- Back and sides of the connector housing behind a robot's base. Top, bottom and a front rim are welded to it.
- Datum: the base's flat rear face, its centre line, and heights above the base's underside.
- That face is 316 wide at its foot and 306 at its top, and reaches up to 180. A cable tunnel about 180 wide opens in its middle, from the foot up to height 150. Four M8 threads lie 110 either side of centre, at heights 40 and 150. An M5 earth thread lies 110 to the right, seen from behind the base, at height 95.
- A cable entry plate snaps into an opening of 170 x 110 with 20 mm corners, its middle at height 85, in a 2 mm wall.
- The rim is 400 wide, and its inner face stands 238 behind the base.
- Top and bottom sheets lie at heights 201 and 6.
- Dust and hosing; 1,000 a year.

The housing must be 400 mm wide at its connectors but sit on a face only 306 to 316 mm wide. One strip of 2 mm DC01 solves both. It runs in along one side, slopes inward, crosses the base's face and returns the same way. Only four bends are needed, and the corners between side and back have no weld to leak.

The flat part at the back is about 276 mm wide, so it stays within the side edges of the machined face, spans the cable tunnel and holds all four screws. The sides run straight from the rim to 75 mm from the base before they slope.

Laser cutting makes the window, four 9 mm holes and the 5.5 mm earth hole in the flat blank. Bends have a 2.5 mm inside radius. The strip is 195 mm high and fills the space between top and bottom sheets. DC01 bends and welds easily, and paint protects it afterwards.

The part in FreeCAD (millimetres):

```python
"""Housing wall. The base's rear face lies at x = -380, and the housing runs from it toward -x; y = 0 is the centre line and z = 0 the base's underside."""

import FreeCAD as App
import Part
from FreeCAD import Vector

CLEAR = {3: 3.4, 4: 4.5, 5: 5.5, 6: 6.6, 8: 9, 10: 11, 12: 13.5, 16: 17.5}


def four(x, y, at=(0, 0)):
    return [(at[0] + i * x, at[1] + j * y) for i, j in ((1, 1), (-1, 1), (-1, -1), (1, -1))]


def bent(points, thickness, radius, height):
    """A strip of that height that is bent along these centre-line corners, all to the left, with that inside radius."""
    ways = [(b - a).normalize() for a, b in zip(points, points[1:])]
    outside, inside = [], []
    for p, a, b in zip(points, ways[:1] + ways, ways + ways[-1:]):
        shift = Vector(a.y + b.y, -a.x - b.x, 0) * (thickness / 2 / (1 + a.dot(b)))
        outside.append(p + shift)
        inside.append(p - shift)
    section = Part.Face(Part.makePolygon(outside + inside[::-1] + outside[:1]))
    strip = section.extrude(Vector(0, 0, height))
    for r, corners in ((radius + thickness, outside[1:-1]), (radius, inside[1:-1])):
        middles = [q + Vector(0, 0, height / 2) for q in corners]
        strip = strip.makeFillet(r, [e for e in strip.Edges
                                     if any((e.CenterOfMass - m).Length < 1e-3 for m in middles)])
    return strip


BASE_X = 380
HOUSING_SCREWS = four(110, 55, (0, 95))
EARTH_SCREW = (-110, 95)
SHEET, SHEET_R = 2, 2.5
BOX_BACK, BOX_KNEE, BOX_Y, BOX_NECK, BOX_Z = -627, -455, 200, 140, (6, 201)  # BOX_Z: this strip's lower and upper edges; the bottom sheet's underside stays 4 above the base's
GASKET_GAP = 2
RIM_T = 5
BOX_END = BOX_BACK + SHEET + GASKET_GAP + RIM_T
BOX_WALL = [(x, way * y) for way, order in ((-1, 1), (1, -1)) for x, y in [
    (BOX_END, BOX_Y - SHEET / 2), (BOX_KNEE, BOX_Y - SHEET / 2), (-BASE_X - SHEET / 2, BOX_NECK)][::order]]
BOX_WINDOW = (170, 110, 85)  # width, height, z of its middle

wall = bent([Vector(x, y, BOX_Z[0]) for x, y in BOX_WALL], SHEET, SHEET_R, BOX_Z[1] - BOX_Z[0])

# The cutters stand out of the sheet by its thickness on both sides
cut_x, cut_length = -BASE_X - 2 * SHEET, 3 * SHEET
width, height, middle = BOX_WINDOW
window = Part.makeBox(cut_length, width, height, Vector(cut_x, -width / 2, middle - height / 2))
window = window.makeFillet(20, [e for e in window.Edges if e.BoundBox.XLength > SHEET])
holes = [Part.makeCylinder(CLEAR[size] / 2, cut_length, Vector(cut_x, y, z), Vector(1, 0, 0))
         for size, places in ((8, HOUSING_SCREWS), (5, [EARTH_SCREW])) for y, z in places]

result = wall.cut([window] + holes)
Part.show(result)
```
